Leads loop from a moving actuator to a fixed aluminium frame inside a medical couch. A small support must hold their fixed ends so that the loops don't drag on the plugs.

- Four leads pass level and parallel, one above another: 6 mm diameter at 60 mm above the frame, 4 mm at 51 mm, 3 mm at 44 mm and 3 mm at 37 mm.
- The leads already have plugs on both ends when they are fitted.
- The frame offers one M4 thread, 12 mm from the support's centre along the leads' direction.
- The supports stand in pairs abreast, all facing the same way; the closer pair is 20 mm from centre to centre.
- A moving platform can come down to 80 mm above the frame.
- The leads flex at every correction; they carry no other load. Dry, enclosed space.
- 600 supports a year.

Plugs on both ends rule out threading the leads through closed holes, so each seat opens to one side. The mouth is 0.8 of the lead's diameter: the 6 mm lead squeezes through 4.8 mm and then sits in a 6.2 mm hole. In the closer pair one post's mouths face its neighbour across only 20 - 14 = 6 mm, too little for a finger, so that post gets its leads and their ties before the neighbour is screwed down.

Each hole is 0.2 mm wider than its lead, so it holds the lead sideways but by itself would let it slide lengthwise, and the loops would drag on the plugs. So each lead gets two cable ties, 2.5 mm wide and about 1 mm thick, pulled tight round it, one against each face of the upright: eight ties to a post. They overlap even the widened rims on the loops' side by 0.4 mm. Their heads point sideways, as the closest leads have only 3.5 mm between them.

I print the post in PA12 powder. It gives the four undercut seats without a mould, which 600 a year would hardly repay.

The upright is 14 x 8 mm and 67 mm high, 13 mm below the platform's lowest position. At least 2.3 mm of nylon stays between neighbouring holes. Their rims on the loops' side have a 0.5 mm lead-in, so a flexing lead doesn't bear on a sharp edge. A 4 mm foot reaches out under the leads to the single M4 screw.

CAD program (CadQuery, mm):

```python
"""Cable post. Holds the base end of a strut's four cable loops, which are pushed in from the side."""

import cadquery as cq

CLEAR = {3: 3.4, 4: 4.5, 5: 5.5, 6: 6.6, 8: 9.0, 10: 11.0}
LEAD_IN = 0.5
ADAPTER_T = 9
BASE_T = 20
BASE_TOP = ADAPTER_T + BASE_T
POST_W, POST_T, POST_FOOT, POST_BOLT, POST_PLAY, POST_MOUTH = 14, 8, 4, 12, 0.2, 0.8
LEADS = {"motor": (6, 89), "encoder": (4, 80), "sensor": (3, 73), "limit": (3, 66)}  # diameter, and height above a datum that lies BASE_TOP below the post's foot

post = cq.Workplane("XY").box(
    POST_W, POST_T, LEADS["motor"][1] - BASE_TOP + POST_W / 2, centered=(True, True, False)
)
part = (
    cq.Workplane("XY")
    .box(POST_W, POST_BOLT + POST_W / 2, POST_FOOT, centered=(True, False, False))
    .union(post)
    .edges("|Y and >Z")
    .fillet(POST_FOOT)
    .copyWorkplane(cq.Workplane("XY", origin=(0, 0, POST_FOOT)))
    .pushPoints([(0, POST_BOLT)])
    .hole(CLEAR[4])
)

for d, z in LEADS.values():  # cable ties against both faces keep each lead from sliding
    bore = d + POST_PLAY
    mouth = cq.Workplane("XY", origin=(0, -POST_T, z - BASE_TOP - POST_MOUTH * d / 2)).box(
        POST_W, 2 * POST_T, POST_MOUTH * d, centered=False
    )
    part = (
        part.copyWorkplane(cq.Workplane("ZX", origin=(0, POST_T / 2, 0)))
        .pushPoints([(z - BASE_TOP, 0)])
        .cskHole(bore, bore + 2 * LEAD_IN, 90)
        .cut(mouth)
    )

result = part
```
